This post carries one side of a robot arm's shoulder. From its lower end, on a foot tube, to the shoulder member on top is 991.7 mm; all neighbours are 25.4 mm thick. A shaft crosses at 874.6 and needs a 22 mm way. Cross posts are screwed through at 72, 217, 481, 651 and 957, in 7 mm sleeves. Outer plates take 4.8 mm fasteners on the centre line at 24, 120, 144, 265, 314 and 362, at ±12 mm at 726, 750 and 774, and at -12, 0 and 12 at 981; an inner plate uses that last row and ±12 at 919 and 939. Chain guides use (-1.7, 158.6), (12.2, 156.5), (-15.7, 88.6) and (-1.8, 86.5). At the shaft it sees up to 110 N m fore and aft, and 2,200 N downward, 33 mm outside its middle. Four a year.

The load is mostly fore-and-aft bending, so a rectangular tube stands with its deep side that way: 50.8 x 25.4 x 1.6 mm, 6061-T6, a stock size as thick as its neighbours. Plates then lie flat across the joints.

The 22 mm shaft hole is the weakest place, but it sits on the neutral axis of that bending. There 110 N m / 2,957 mm³ gives 37 MPa, 2,200 N / 163 mm² another 13, and the sideways 73 N m / 1,260 mm³ up to 58: 108 of 276 MPa.

The tube is sawn square to 991.7 mm and drilled; nothing is welded, so it keeps its temper. Where screws pull through the tube, the holes are 7.2 mm for sleeves that stop the thin walls from being crushed. Fastener holes are 4.9 mm and go through both walls, except the four that only the inner plate uses. Three more lie on the centre line at 803, 835 and 925 mm, as spares.

The model, in CadQuery:

```python
"""Upright."""

import math
import cadquery as cq

TUBE = 25.4
TUBE_DEEP = 50.8
TUBE_WALL = 1.6
PLATE = 6
RIVET_HOLE = 4.9
RAIL_TOP = 154
RING_H = 10
RING_STEP = 1.5
BASE_Z = RAIL_TOP + PLATE
RIM_Z = BASE_Z + RING_H + RING_STEP
TABLE_Z = RIM_Z + PLATE
TOWER_Z = TABLE_Z + PLATE
UPRIGHT_X = 58.5
SHOULDER_Z = 1226
JACK_Z = 1083.5
UPRIGHT_BACK = UPRIGHT_X - TUBE_DEEP / 2
FOOT_TOP = TOWER_Z + TUBE
STUB_LOW = SHOULDER_Z - TUBE_DEEP / 2
TOWER_BACK = -114.2
BRACE_LEAN = 8.5
LEAN = math.radians(BRACE_LEAN)
UPRIGHT_ROW, BRACE_ROW, KNEE_ROW = (233, 281, 329, 353, 426, 474, 523, 571), (233, 281, 378, 426, 474, 523, 571), (935, 959, 983)
SPARE_ROW, POST_ROW, TOP_PITCH, TOP_ROW_Z = (1012, 1044, 1134), (690, 860, 1166), 12, 1190
INNER_GUSSET_ROW = (1128, 1148)
GUIDE_STARTS = ((-66, 398), (-80, 328))
FIN_RIVETS = (126, 140)
FIN_RIVET_DROP = 12
SLEEVE_HOLE = 7.2
SHAFT_HOLE = 22
MOTOR_PLATE_ROWS = (281, 426)


def brace_back(z):
    return TOWER_BACK + (z - TOWER_Z) * math.tan(LEAN)


def brace_x(z):
    return brace_back(z) + TUBE / 2 / math.cos(LEAN)


FIN_HOLES = [(x + u * math.cos(LEAN) - FIN_RIVET_DROP * math.sin(LEAN), z - u * math.sin(LEAN) - FIN_RIVET_DROP * math.cos(LEAN)) for x, z in GUIDE_STARTS for u in FIN_RIVETS]
SIDE_HOLES = [(UPRIGHT_X, z) for z in UPRIGHT_ROW] + [(brace_x(z), z) for z in BRACE_ROW]
KNEE_HOLES = [(x, z) for z in KNEE_ROW for x in (brace_x(z), UPRIGHT_X - TOP_PITCH, UPRIGHT_X + TOP_PITCH)]
HEAD_HOLES = [(UPRIGHT_X + k * TOP_PITCH, TOP_ROW_Z) for k in (-1, 0, 1)]
INNER_HOLES = [(UPRIGHT_X + s * TOP_PITCH, z) for z in INNER_GUSSET_ROW for s in (1, -1)]
MOTOR_POSTS = [(x, z) for x, z in SIDE_HOLES if z in MOTOR_PLATE_ROWS]  # screwed through sleeves
SIDE_RIVETS = [hole for hole in SIDE_HOLES if hole not in MOTOR_POSTS]


def moved(spots, by):
    return [(x + by[0], y + by[1]) for x, y in spots]


def bore(spots, d, depth):
    """Drills for holes at (x, z) that go in along +y from one inch in front of the tube's middle."""
    return cq.Workplane("XZ", origin=(0, -TUBE, 0)).pushPoints(spots).circle(d / 2).extrude(-depth)


def box_tube(width, wall, length, across):
    """Tube along z, one inch thick in y. across: {diameter: [(x, z), ...]} drilled through both walls."""
    tube = (
        cq.Workplane("XY")
        .rect(width, TUBE)
        .rect(width - 2 * wall, TUBE - 2 * wall)
        .extrude(length)
    )
    for d, spots in across.items():
        tube = tube.cut(bore(spots, d, 2 * TUBE))
    return tube


UPRIGHT_L = STUB_LOW - FOOT_TOP

own = lambda spots: moved([(x, z) for x, z in spots if x > UPRIGHT_BACK], (-UPRIGHT_X, -FOOT_TOP))
middle = lambda row: own([(UPRIGHT_X, z) for z in row])
rivets = own(SIDE_RIVETS + FIN_HOLES + KNEE_HOLES + HEAD_HOLES) + middle(SPARE_ROW)
tube = box_tube(TUBE_DEEP, TUBE_WALL, UPRIGHT_L, {RIVET_HOLE: rivets, SLEEVE_HOLE: middle(POST_ROW + MOTOR_PLATE_ROWS), SHAFT_HOLE: middle([JACK_Z])})
tube = tube.cut(bore(own(INNER_HOLES), RIVET_HOLE, TUBE))  # in the inner wall only

result = tube
```
